- The upper support for the two blade pivots of a folding propeller.
- Take the rotor's axis as datum, with x along the spread blades.
- Underneath stands the propeller hub with four posts, 6 mm in diameter, at (±6.3, ±9.0). M3 screws run down through them into the motor.
- The pivots are shoulder screws, 8 mm in diameter, at x = ±23. Their heads, 11 mm across, sit on this plate.
- At 6,000 rpm each blade pulls outward with about 2,150 N. The hub below takes roughly half of that and this plate the rest.
- The blades turn beneath it when they fold. On each pivot a wave washer, 16 mm across, presses up against this plate with about 80 N, and its friction keeps the blade where it is put until the rotor spins.
- Rain, dust and crop spray.
- The yearly need is 600.

Each pivot pulls on this plate with about 1,075 N, and the two pulls oppose each other, so it is a flat link in tension. It is cut from 3 mm 6061 sheet. Beside a pivot hole the section is (22 - 8) x 3 = 42 mm², which gives 26 MPa; the screw's shoulder bears on the hole with 1,075 / (8 x 3) = 45 MPa. Both are low for this alloy, which leaves room for fatigue.

The outline is a 30 mm disc joined by straight flanks to a 22 mm eye round each pivot. It leaves 7 mm of metal round the pivot holes and little mass elsewhere.

The laser cuts the outline, the four 3.2 mm screw holes and undersized pivot holes. These are then reamed to 8.05 mm, because a laser edge is too rough and too loose for a pivot that must share its load with the hub. Black anodising protects the rest.

The part in build123d (millimetres):

```python
"""Hub top plate."""

import math
from build123d import *

M3_CLEAR = 3.2
PIN_PLAY = 0.05
PIVOT_R = 23
PIVOT_D = 8
HUB_R = 15
EYE_R = 11
HUB_TOP_T = 3
PROP_SCREWS = [(x * 11 * math.sin(math.radians(35)), y * 11 * math.cos(math.radians(35))) for x in (-1, 1) for y in (-1, 1)]  # M3 on a 22 circle


def polar(r, angle, across=0):
    a = math.radians(angle)
    return r * math.cos(a) - across * math.sin(a), r * math.sin(a) + across * math.cos(a)


def hub_plan():
    with BuildSketch() as sketch:
        lean = math.degrees(math.acos((HUB_R - EYE_R) / PIVOT_R))
        (a, b), (c, d) = polar(HUB_R, lean), polar(EYE_R, lean)
        Polygon((PIVOT_R + c, d), (a, b), (-a, b), (-PIVOT_R - c, d), (-PIVOT_R - c, -d), (-a, -b), (a, -b), (PIVOT_R + c, -d), align=None)
        Circle(HUB_R)
        with GridLocations(2 * PIVOT_R, 0, 2, 1):
            Circle(EYE_R)
    return sketch.sketch


with BuildPart() as part:
    extrude(hub_plan(), HUB_TOP_T)
    with Locations(*PROP_SCREWS):
        Hole(M3_CLEAR / 2)
    with GridLocations(2 * PIVOT_R, 0, 2, 1):
        Hole((PIVOT_D + PIN_PLAY) / 2)

result = part.part
```
